Needed: 450 a year of a small part that keeps a pivot pin from sliding out or turning in its lugs, on a warehouse vehicle that gets rough use.

- The pin is 20 mm thick and stands out 9 mm from the lug's face. A slot is milled across its underside, 4.4 mm wide, starting 0.2 mm inside the lug's face. The slot's floor is a flat 7 mm from the axis.
- The lug has two M6 threads, 28 mm apart, 19 mm below the axis.
- A floor plate lies 39 mm below the axis, with a weld in the corner.
- Drag in the pin's bushes can twist it with about 6 N m.
- It must come off with one key, for service.

A flat plate standing in the slot does both jobs: its faces stop the pin from sliding, and its top edge meets the flat and stops it from turning. I cut it by laser from 4 mm S235, which leaves 0.4 mm of play in the 4.4 mm slot.

The plate is 48 × 22 mm. Its upper edge lies 7.2 mm from the axis, so it reaches 2.8 mm into the pin and clears the flat by 0.2 mm. The flat is about 14 mm wide, so 6 N m presses on the edge with 6 / 0.007, or some 860 N, which two M6 screws hold easily.

The lower edge is 29 mm below the axis and stays clear of the weld. Tumbling takes off the burrs, and zinc protects the plate. The 6.6 mm holes let it settle in the slot before the screws are tightened.

The model, in OpenSCAD:

```openscad
// Pin keeper.

$fn = 96;

PIN_D = 20;
KEEPER_T = 4;
KEEPER_PITCH = 28;
KEEPER_DROP = 19;
KEEPER_BITE = 3;
CLEAR_M6 = 6.6;

KEEPER_W = KEEPER_PITCH + 20;
KEEPER_H = 22;
KEEPER_R = 3;

eps = 0.01;

module pane(width, height, radius) {
    offset(r = radius)
        square([width - 2 * radius, height - 2 * radius], center = true);
}

module holes(d, points, z0, z1) {
    for (p = points)
        translate([p[0], p[1], z0])
            cylinder(d = d, h = z1 - z0);
}

KEEPER_HOLES = [for (s = [-1, 1]) [s * KEEPER_PITCH / 2, -KEEPER_DROP]];

module pin_keeper() {
    top = KEEPER_BITE - PIN_D / 2 - 0.2;
    difference() {
        translate([0, top - KEEPER_H / 2, 0])
            linear_extrude(KEEPER_T)
                pane(KEEPER_W, KEEPER_H, KEEPER_R);
        holes(CLEAR_M6, KEEPER_HOLES, -eps, KEEPER_T + eps);
    }
}

pin_keeper();
```
